- One of two cheeks of a trailing arm that carries a road wheel on a tracked robot.
- Datum: the arm's pivot. A 28 mm pivot tube passes through here.
- Wheel axle, 20 mm across: 110 mm behind and 117 mm below the pivot.
- Damper pin, held by an M8 screw: 55 mm behind and 63 mm below.
- The two cheeks' inner faces are 41.6 mm apart. Each cheek has 5.2 mm of room outward before the running gear's side plates and bush flanges.
- The track's lugs pass 34 mm below the axle's centre.
- At full lift the arm takes 820 N up at the wheel and 1,320 N from the damper, shared by both cheeks. The arm swings 14 degrees.
- Mud, water, stones.
- 480 a year.

The plate joins three points, so I wrap a straight-sided outline round two circles: 22 mm radius at the pivot and 20 mm at the axle. The lower end then stays 14 mm clear of the track's lugs.

Laser-cut S235 welds readily to tube and axle and needs no tool. The thickness is 5 mm, almost all that the side room allows. At full lift the wheel bends each plate by about 27 N m at the damper hole. With roughly 42 mm of depth there, less the hole, that is 19 MPa. The rest is reserve for stones and skid turns, which I haven't calculated.

The holes are 28.2 and 20.2 mm, so tube and axle slip in and place the two cheeks before welding. The damper's hole is 8.4 mm. Tumbling breaks the edges before the powder coat.

CAD program (CadQuery, mm):

```python
"""Arm plate."""

import math
import cadquery as cq

TRACK_T = 10
TREAD_H = 8
ROAD_D = 100
AXLE_D = 20
PLATE_T = 5
ROAD_Z = TRACK_T + TREAD_H + ROAD_D / 2
PIVOT_Z = 185
ARM_WHEEL = (110, ROAD_Z - PIVOT_Z)  # these two from the pivot
ARM_EYE = (55, -63)
ARM_BOSS_R = 22
ARM_END_R = 20
ARM_TUBE_D = 28


def polar(radius, degrees, about=(0, 0)):
    return (about[0] + radius * math.cos(math.radians(degrees)), about[1] + radius * math.sin(math.radians(degrees)))


def heading(a, b):
    return math.degrees(math.atan2(b[1] - a[1], b[0] - a[0]))


def make_arm_plate():
    way = heading((0, 0), ARM_WHEEL)
    lean = math.degrees(math.acos((ARM_BOSS_R - ARM_END_R) / math.hypot(*ARM_WHEEL)))
    return (
        cq.Workplane("YZ")
        .moveTo(*polar(ARM_BOSS_R, way + lean))
        .threePointArc(polar(ARM_BOSS_R, way + 180), polar(ARM_BOSS_R, way - lean))
        .lineTo(*polar(ARM_END_R, way - lean, ARM_WHEEL))
        .threePointArc(polar(ARM_END_R, way, ARM_WHEEL), polar(ARM_END_R, way + lean, ARM_WHEEL))
        .close()
        .pushPoints([(0, 0)])
        .circle(ARM_TUBE_D / 2 + 0.1)
        .pushPoints([ARM_WHEEL])
        .circle(AXLE_D / 2 + 0.1)
        .pushPoints([ARM_EYE])
        .circle(8.4 / 2)
        .extrude(PLATE_T / 2, both=True)
    )


result = make_arm_plate()
```
